Two 100 W servo motors in a robot's forearm each drive a long belt to the wrist. One plate design must mount both.

Sizes are from the motor's axis, u pointing along the belt toward the wrist. The motor is 40 mm square, with a 30 mm pilot and four M3 clearance holes on a 46 mm circle at 45°. It hangs behind a window in the forearm. The forearm's M4 threads are at (-45, ±6) and (39, 0), in a pocket 44 mm wide. The belt's near edge runs 8.5 mm above the pocket's floor, its two strands about 16 mm either side of the centre line. To pass the pulleys' flanges the belt needs the motor 7 mm nearer the wrist. To tension it, the fitter pulls the motor back by up to 2 mm with a spring balance. Belt pull peaks near 60 N, plus preload. 800 a year.

The plate has to slide much further one way than the other. Its three slots, 4.5 mm wide, let it go 10 mm toward the wrist, 3 mm more than the belt needs, and 2 mm back.

It is laser cut from 4 mm mild steel and zinc plated. The motor's M3 screws come through its flange into threads in the plate, eight turns deep, so no nuts stand up under the belt. A 30.3 mm hole takes the pilot.

The outline is 110 mm long and 42 mm wide, just over the motor and inside the 44 mm pocket. It narrows toward both ends. The front screw sits on the centre line, between the belt's strands, and the rear pair behind the pulley, so all three can be reached with the belt on. Past each slot's end at least 4.3 mm of steel remains. A 4 mm hole on the centre line, behind the motor, takes the spring balance's hook. The shape is symmetrical about that line, so it serves either side of the forearm.

CAD program (CadQuery, mm):

```python
"""Wrist motor plate."""

import cadquery as cq

CLEARANCE = {3: 3.4, 4: 4.5, 5: 5.5, 6: 6.6, 8: 9, 10: 11, 12: 13.5}

# 100 W, 0.32 N m
MOTOR_PILOT = 30
MOTOR_PCD = 46
MOTOR_SCREW = 3

MOTOR_PLATE_T = 4
SLIDE_IN, SLIDE_OUT = 10, 2
WRIST_PLATE = [(-54, -5), (-16, -13), (16, -13), (40, 0), (16, 13), (-16, 13), (-54, 5)]
WRIST_PLATE_ROUNDING = 8
WRIST_PLATE_SCREWS = [(-45, -6), (39, 0), (-45, 6)]
TENSION_HOLE, TENSION_HOLE_D = (-30, 0), 4  # a spring balance is hooked in the hole

# It slides in its slots, toward +u to slacken the belt
travel = SLIDE_IN + SLIDE_OUT
slots = [(u + (SLIDE_OUT - SLIDE_IN) / 2, v) for u, v in WRIST_PLATE_SCREWS]

result = (
    cq.Workplane("XY")
    .polyline(WRIST_PLATE)
    .close()
    .offset2D(WRIST_PLATE_ROUNDING, "arc")
    .extrude(MOTOR_PLATE_T)
    .faces(">Z")
    .workplane(origin=(0, 0, MOTOR_PLATE_T))
    # motor pilot
    .pushPoints([(0, 0)])
    .hole(MOTOR_PILOT + 0.3)
    .pushPoints([TENSION_HOLE])
    .hole(TENSION_HOLE_D)
    .pushPoints(slots)
    .slot2D(travel + CLEARANCE[4], CLEARANCE[4])
    .cutThruAll()
    # motor screws, tapped through
    .polarArray(MOTOR_PCD / 2, 45, 360, 4)
    .hole(MOTOR_SCREW)
)
```
